- Sits under the nut at each end of a wheel's fixed axle. It must stop the axle from turning, and from falling out of its open slot, if the nut works loose.
- Datum: the leg's outer face and the axle's centre. The leg is 4.76 mm thick.
- Axle: 14 mm across, with two upright flats 10 mm apart.
- Slot in the leg: 10.2 mm wide, open at the bottom.
- Window in the leg: 12.4 mm wide, from 11.2 to 16.2 mm above the axle's centre.
- Nut: flange 26 mm across, pressing with about 14 kN.
- A turning hub runs 7.7 mm inside the leg's inner face and must not be touched.
- Load with a loose nut: up to 36 N m from the axle, and about 35 N of hanging wheel.
- Wet outdoor use.
- 2,000 a year.

The washer has to grip the axle's flats and reach into the window, so it is a flat ring with one tab bent through 90 degrees. It is laser-cut from 2.28 mm S235, bent on the brake and zinc plated.

The bore follows the axle: 14.3 mm across, 10.2 over the flats. The ring is 25 mm across, close to the nut's flange.

The tab is 12 mm wide, with 0.2 mm to each side of the window. It stands 13.5 to 15.8 mm above the axle's centre. It hooks 6 mm in, through the leg and 1.2 mm past it, well short of the hub.

If the tab alone held 36 N m, it would carry 36 / 0.0147 = 2.45 kN. Over 12 x 2.28 mm that is 90 MPa of shear, which S235 stands: it yields in shear at about 0.58 x 235 = 136 MPa. The bore is weaker. Each of the axle's flats bears on it over half its length, 4.9 mm, so 36 N m would press it with at least 36,000 / (4.9 x 4.9 x 2.28) = 658 MPa, far past the 235 at which it yields. The washer alone would not hold the peak. The legs' slots must: they are no wider than the bore, so they bear on the flats as soon as the washer does, and over both legs 36 N m is 36,000 / (2 x 4.9 x 4.9 x 4.76) = 157 MPa, which structural steel stands. The slots must therefore not be made wider than the bore. The inside bend radius is 2 mm.

The part in OpenSCAD (millimetres):

```openscad
// Tab washer. It lies on z = 0, and its tab hooks down into the leg's window.

$fn = 96;
eps = 0.01;

SLOT_W = 10.2;
TAB_OD = 25;
TAB_T = 2.28;
TAB_W = 12;
TAB_TOP = 15.8;
TAB_L = 6;
TAB_BEND_R = 2;
TAB_PLAY = 0.3;
THREAD_D = 14;
FLATS = 10;
TAB_BEND_AT = TAB_TOP - TAB_T - TAB_BEND_R;

module flatted_bore(play) {
    intersection() {
        circle(d = THREAD_D + play);
        square([min(FLATS + play, SLOT_W), TAB_OD], center = true);
    }
}

module tab_washer_outline(tab_end) {
    difference() {
        union() {
            circle(d = TAB_OD);
            translate([-TAB_W / 2, 0])
                square([TAB_W, tab_end]);
        }
        translate([-TAB_OD / 2, tab_end])
            square(TAB_OD);
        flatted_bore(TAB_PLAY);
    }
}

module tab_profile() {
    translate([TAB_BEND_AT, -TAB_BEND_R]) {
        // bend
        intersection() {
            difference() {
                circle(TAB_BEND_R + TAB_T);
                circle(TAB_BEND_R);
            }
            square(TAB_OD);
        }
        // root, sunk into the washer
        translate([-eps, TAB_BEND_R])
            square([eps, TAB_T]);
        // hook
        translate([TAB_BEND_R, TAB_BEND_R - TAB_L])
            square([TAB_T, TAB_L - TAB_BEND_R]);
    }
}

union() {
    linear_extrude(TAB_T)
        tab_washer_outline(TAB_BEND_AT);
    rotate([90, 0, 90])
        linear_extrude(TAB_W, center = true)
            tab_profile();
}
```
